- What it does: covers the batteries of a cargo drone, and is opened by hand at every battery change.
- Datum: middle of the opening, on the side seam, z = 0.
- It continues the surrounding shell: flat top at z = 46 out to y = ±215, shoulders at y = ±241, z = 38, then sides leaning out 25° to the seam.
- The seam is level to x = ±276, rises to z = 36 at x = ±366, then goes over the top. Gap 2 mm.
- Two friction hinges on one side, at x = ±180, each 1.7 N m, with two M3 screws 26 mm apart and 13 mm up the slope. Inside the hatch, an aluminium plate of 100 x 22 x 1.5 mm backs each pair of screws. The hatch must stay at any angle up to 110°.
- On the other side two latch strikes, with 30 x 24 mm flanges, are bonded under the top.
- Gloved fingers must find that edge.
- Outdoors; 10 a year; no budget for a mould.

The hinges limit the weight. Together they hold 3.4 N m. In 2 mm ASA the hatch weighs about 0.73 x 0.57 m x 2 mm x 1,070 kg/m³ = 0.9 kg, and with its centre 0.26 m from the hinges that is 2.3 N m. A 3 mm sheet would need all 3.4. So it is 2 mm, vacuum-formed over a plug and trimmed on the router, in a plastic that stands the sun.

The folded-down sides and rounded shoulders stiffen the thin sheet. All edges stop 1 mm short of the seam, and the sloping corners follow the opening, which makes it 730 mm long.

On the latch side the wall flares from 25° to 42° over its last 10 mm. That edge then stands about 4 mm proud of the shell, enough for a finger to lift. The hinge side gets four 3.4 mm holes. Over its own 40 mm, a hinge's 1.7 N m would bend the 2 mm sheet at 64 MPa, beyond ASA's yield of about 45 MPa. The backing plates spread it over 100 mm, which leaves 26 MPa, so the hatch must not be hung without them.

The part in CadQuery (millimetres):

```python
"""Hatch. Its side seam, z = 0 in the brief, lies at z = 1176 here; x and y are the same."""

import math
import cadquery as cq

CLEAR = {3: 3.4, 4: 4.5, 5: 5.5, 6: 6.6, 8: 9}
LEG_Y = 315
SKIN = 2
TOP_Z = 1222
SIDE_LEAN = 25
TOP_ROUND = 40
SHOULDER_ROUND = 12
CANOPY_ROWS = [(380, 215, TOP_Z, 241, 1214), (520, 208, 1202, 243, 1191), (596, 202, 1186, 262, 1169), (730, 194, 1147, 272, 1143)]
LIP_FOOT = 1090
HATCH_Z = 1176
HATCH_SILL = 276
HATCH_HALF = 366
HATCH_KNEE = 1212
HATCH_GAP = 2
FINGER_LIP_Z, FINGER_LIP_LEAN = 1187, 42
HINGE_X = 180
HINGE_SCREWS = 13
HINGE_Y = CANOPY_ROWS[0][3] + (CANOPY_ROWS[0][4] - HATCH_Z) * math.tan(math.radians(SIDE_LEAN))


def side_plane():
    """On the far side of the shell at the hatch's seam: y runs down the slope, z outward."""
    lean = math.radians(SIDE_LEAN)
    return cq.Plane((0, HINGE_Y, HATCH_Z), (1, 0, 0), (0, math.cos(lean), math.sin(lean)))


def canopy_section(row):
    """The shell's section at one row, in y and z, carried on down past the seam."""
    _, top_y, top_z, shoulder_y, shoulder_z = row
    foot = LIP_FOOT - 10
    side = lambda z: shoulder_y + (shoulder_z - z) * math.tan(math.radians(SIDE_LEAN))
    far = [(side(foot), foot), (shoulder_y, shoulder_z), (top_y, top_z)]
    lip = [(side(FINGER_LIP_Z) + (FINGER_LIP_Z - foot) * math.tan(math.radians(FINGER_LIP_LEAN)), foot), (side(FINGER_LIP_Z), FINGER_LIP_Z)]
    near = lip + far[1:]
    points = far + [(-y, z) for y, z in near[::-1]]
    return (
        cq.Sketch()
        .polygon(points + points[:1])
        .vertices("not (>Y or <Y)")
        .fillet(SHOULDER_ROUND)
        .reset()
        .vertices(">Y")
        .fillet(TOP_ROUND)
        .reset()
        .wires()
        .offset(-SKIN, mode="s")
        .reset()
    )


def hatch_line(gap):
    """The seam round the hatch, seen from the side, from the sill up."""
    return [(HATCH_SILL, HATCH_Z + gap / 2), (HATCH_HALF - gap / 2, HATCH_KNEE + gap / 2), (HATCH_HALF - gap / 2, TOP_Z + 5)]


def hatch_room(gap):
    line = hatch_line(gap)
    return (
        cq.Workplane("XZ")
        .polyline(line + [(-x, z) for x, z in line[::-1]])
        .close()
        .extrude(LEG_Y, both=True)
    )


def hinge_holes(xs, leaf):
    """leaf: 1 for the hinges' fixed leaves, -1 for the hatch's."""
    return [(x + s * HINGE_SCREWS, leaf * HINGE_SCREWS) for x in xs for s in (-1, 1)]


hatch = (
    cq.Workplane("YZ")
    .placeSketch(canopy_section(CANOPY_ROWS[0]))
    .extrude(HATCH_HALF, both=True)
    .intersect(hatch_room(HATCH_GAP))
    .copyWorkplane(cq.Workplane(side_plane()))
    .pushPoints(hinge_holes((-HINGE_X, HINGE_X), -1))
    .hole(CLEAR[3], 2 * SKIN)
)

result = hatch
```
